This is the centre of a faucet's lever handle: it passes the hand's turn to the valve spindle. Zero is where the lever's axis crosses the spindle's axis; plus is away from the wall.

- Spindle: 8 mm spline with 20 teeth, from −17.5 to −6 mm, tapped M4 in its end. An M4 × 20 button-head screw (head 7.6 × 2.2 mm) holds you to it.
- Valve sleeve: 12.4 mm across, ends at −19.5 mm.
- Fixed cover: ends at −10.8 mm, with a 14.5 mm hole round the spindle.
- Lever: a 9 mm round foot seats 10 mm from the spindle's axis. Its M6 stud reaches 7 mm further in.
- Front cap: a 16.6 mm rim at +7.2 mm, with a 13.9 mm spigot 2.4 mm long behind it.

Worst load is 100 N on the lever, 82 mm out. 40,000 a year, used with wet hands.

A ball suits a lever from the side and a cap in front. It is turned from CW617N bar, broached for the spline and milled for the lever. With an 11 mm radius, the lever's flat comes out 9.2 mm across and the front face 16.6 mm, matching foot and cap.

A 13 mm stem enters the cover's hole with 0.75 mm a side and stops 1.5 mm above the valve sleeve. The 20 mm collar clears the cover by 0.8 mm.

The broach has a 7.3 mm pilot bore and an 8.4 mm relief at each end, leaving 9 mm of teeth. At 8.2 N·m they carry 2.1 kN over 20 × 9 × 0.35 = 63 mm², about 34 MPa.

The web above the spindle is 10.6 mm thick, so the screw grips 9.4 mm of thread. The M6 hole breaks into the screw's hole, which gives the tap room; the stud ends 0.75 mm short of it.

The model, in CadQuery:

```python
"""Hub."""

import math
import cadquery as cq

M6 = (6, 1)
BARREL_FRONT = 91
HUB_OUT = 122
POCKET = 2
VALVE_UP = 27
SPLINE_D = 8
SPLINE_TEETH = 20
SPLINE_PLAY = 0.05
VALVE_OUT = BARREL_FRONT - POCKET
HUB_R, HUB_FACE, HUB_WAIST, HUB_COLLAR_D, HUB_COLLAR_R, HUB_BACK, HUB_FLAT = 11, 7.2, -7.5, 20, 1, -10, 10
STEM_D = 13
STEM_END = -18
SPLINE_BORE = 7.3
SCREW_HOLE = 4.5
SCREW_SEAT = 4.6
HUB_TAP = 11
HUB_DRILL = 12.6
CHIP_ROOM_D, CHIP_ROOM_L = 8.4, 1.5  # where the broach starts and runs out
SPINDLE_TOP = VALVE_OUT + VALVE_UP - HUB_OUT
BEZEL_SEAT = 14


def on_ball(radius, z):
    return math.sqrt(radius**2 - z**2), z


def bore(d, start, end):
    return cq.Workplane("XY", origin=(0, 0, start)).circle(d / 2).extrude(end - start)


def minor(size):
    """The hole for an inside thread."""
    return round(size[0] - size[1] * (1.1 if size[1] > 1.5 else 1), 1)


def spline(play=0.0):
    """Corners of the valve's 20-tooth spline."""
    tooth = ((SPLINE_D / 2, -5.5), (SPLINE_D / 2 - 0.5, 0), (SPLINE_D / 2, 5.5))
    corners = []
    for k in range(SPLINE_TEETH):
        for r, turn in tooth:
            angle = math.radians(k * 360 / SPLINE_TEETH + turn)
            corners.append(((r + play) * math.cos(angle), (r + play) * math.sin(angle)))
    return corners


collar = HUB_COLLAR_D / 2
round_mid = HUB_COLLAR_R * (1 - math.sqrt(0.5))
hub = (
    cq.Workplane("XZ")
    .moveTo(0, HUB_BACK)
    .lineTo(collar, HUB_BACK)
    .lineTo(collar, HUB_WAIST - HUB_COLLAR_R)
    .threePointArc((collar - round_mid, HUB_WAIST - round_mid), (collar - HUB_COLLAR_R, HUB_WAIST))
    .lineTo(*on_ball(HUB_R, HUB_WAIST))
    .threePointArc((HUB_R, 0), on_ball(HUB_R, HUB_FACE))
    .lineTo(0, HUB_FACE)
    .close()
    .revolve(360, (0, 0, 0), (0, 1, 0))
)
hub = hub.union(cq.Workplane("XY").circle(STEM_D / 2).extrude(STEM_END))
hub = (
    hub.cut(bore(SCREW_HOLE, STEM_END, HUB_FACE))
    .cut(bore(BEZEL_SEAT, SCREW_SEAT, HUB_FACE))
    .cut(bore(SPLINE_BORE, STEM_END, SPINDLE_TOP))
)
for start in (STEM_END, SPINDLE_TOP - CHIP_ROOM_L):
    hub = hub.cut(bore(CHIP_ROOM_D, start, start + CHIP_ROOM_L))
hub = hub.cut(
    cq.Workplane("XY", origin=(0, 0, STEM_END))
    .polyline(spline(SPLINE_PLAY))
    .close()
    .extrude(SPINDLE_TOP - STEM_END)
)

flat = cq.Workplane("YZ", origin=(HUB_FLAT, 0, 0))
hub = hub.cut(flat.rect(2 * HUB_R, -2 * HUB_WAIST).extrude(HUB_R))  # seat of the lever's neck
hub = hub.cut(cq.Workplane("YZ", origin=(HUB_FLAT, 0, 0)).circle(M6[0] / 2).extrude(-HUB_TAP))
hub = hub.cut(cq.Workplane("YZ", origin=(HUB_FLAT, 0, 0)).circle(minor(M6) / 2).extrude(-HUB_DRILL))

result = hub
```
